- Job: one half of a clamp that holds a drone's arm tube between two frame plates, 50 mm apart.
- Datum: the face of the plate it stands on. The tube, 25 mm across, passes with its axis 29.3 mm above and slopes 7°.
- The opposite half stands on the other plate. Two M3 bolts, 16 mm each side of the tube's centre line, draw the plates together.
- The plate is 1.5 mm thick. It has a 5.2 mm hole 8 mm to one side of the centre line and a 3.4 mm hole 8 mm to the other.
- At four of the eight places, the plate also has a 3.4 mm hole on the centre line, over a 3.3 mm hole in the tube. The arm must be located and freed from there.
- Load: 175 N from the tube toward the plate in a 3 g landing.
- Outdoors, light weight wanted. 480 a year.

The tube slopes, so a clamp turned round would not fit it. A 5 mm peg on one side and an M3 thread on the other let it go on the plate only one way. The peg is 1.3 mm long and stays inside the 1.5 mm plate.

It is milled from 6061 flat bar, 10 x 40 mm, and a ball mill cuts the sloping 25.2 mm seat. The block stops 0.8 mm short of the tube's axis, so the bolts close on the tube and not on the other half.

A 22 x 9 mm slot takes out weight under the seat. The bridge left is 3.2 mm thick, and 7 mm wide beside the centre hole: 175 N x 22 / 8 over 12 mm³ gives 40 MPa, far below 6061's yield. The bolts' own pull comes on top, so their torque has to be set by test. An M3 thread runs from the plate to the seat for the arm's locating screw. All eight have it, so there is one part to stock.

The part in FreeCAD (millimetres):

```python
"""Tall clamp."""

from math import cos, radians, sin, sqrt, tan
import FreeCAD as App
import Part
from FreeCAD import Vector

CLEAR = {2.5: 2.9, 3: 3.4, 4: 4.5, 5: 5.5, 6: 6.6}  # clearance holes
ROTOR_SQUARE, POD_Z, DIHEDRAL = 900, 504, 7
ROTOR_R = ROTOR_SQUARE / sqrt(2)
SLOPE = tan(radians(DIHEDRAL))


def arm_z(r):
    return POD_Z - (ROTOR_R - r) * SLOPE


DECK_Z, FRAME_GAP = 420, 50
CLAMP_T, CLAMP_W, CLAMP_GAP, CLAMP_BOLT_Y, CLAMP_SPAN = 10, 40, 1.6, 16, 70
CLAMP_PEG_Y, CLAMP_PEG_D = 8, 5  # each half has a peg and a screw in its plate, and goes on only one way round
CLAMP_MID_R = ROTOR_R - (POD_Z - DECK_Z - FRAME_GAP / 2) / SLOPE
OUTER_CLAMP_R = CLAMP_MID_R + CLAMP_SPAN / 2
TALL_H = arm_z(OUTER_CLAMP_R) - DECK_Z
CLAMP_SLOT, CLAMP_SLOT_DROP = (22, 9), 21
TAB_H = 1.3
ARM_D = 25
SLEEVE_PLAY = 0.2

ALONG_ARM = Vector(cos(radians(DIHEDRAL)), 0, sin(radians(DIHEDRAL)))


def post(d, y, z0, z1):
    return Part.makeCylinder(d / 2, z1 - z0, Vector(0, y, z0))


def slot(length, width, z):
    """A slot along Y, cut through the clamp along X."""
    x, r = -CLAMP_T, width / 2
    y = length / 2 - r
    a, b = Vector(x, -y, z - r), Vector(x, y, z - r)
    c, d = Vector(x, y, z + r), Vector(x, -y, z + r)
    wire = Part.Wire([
        Part.LineSegment(a, b).toShape(),
        Part.Arc(b, Vector(x, y + r, z), c).toShape(),
        Part.LineSegment(c, d).toShape(),
        Part.Arc(d, Vector(x, -y - r, z), a).toShape(),
    ])
    return Part.Face(wire).extrude(Vector(2 * CLAMP_T, 0, 0))


CLAMP_BORE, CLAMP_TAP_DEPTH = ARM_D + SLEEVE_PLAY, 6
height = TALL_H

body = Part.makeBox(CLAMP_T, CLAMP_W, height - CLAMP_GAP / 2, Vector(-CLAMP_T / 2, -CLAMP_W / 2, 0))
upright = [e for e in body.Edges if e.BoundBox.ZLength > height / 2]
body = body.makeFillet(1, upright)
body = body.fuse(post(CLAMP_PEG_D, -CLAMP_PEG_Y, -TAB_H, 0))

cuts = [
    Part.makeCylinder(CLAMP_BORE / 2, 2 * CLAMP_T, Vector(0, 0, height) - ALONG_ARM * CLAMP_T, ALONG_ARM),
    post(CLEAR[3], CLAMP_BOLT_Y, 0, height),
    post(CLEAR[3], -CLAMP_BOLT_Y, 0, height),
    post(3, CLAMP_PEG_Y, 0, CLAMP_TAP_DEPTH),
    slot(*CLAMP_SLOT, height - CLAMP_SLOT_DROP),
    post(3, 0, 0, height),
]
for tool in cuts:
    body = body.cut(tool)

result = body.removeSplitter()
Part.show(result)
```
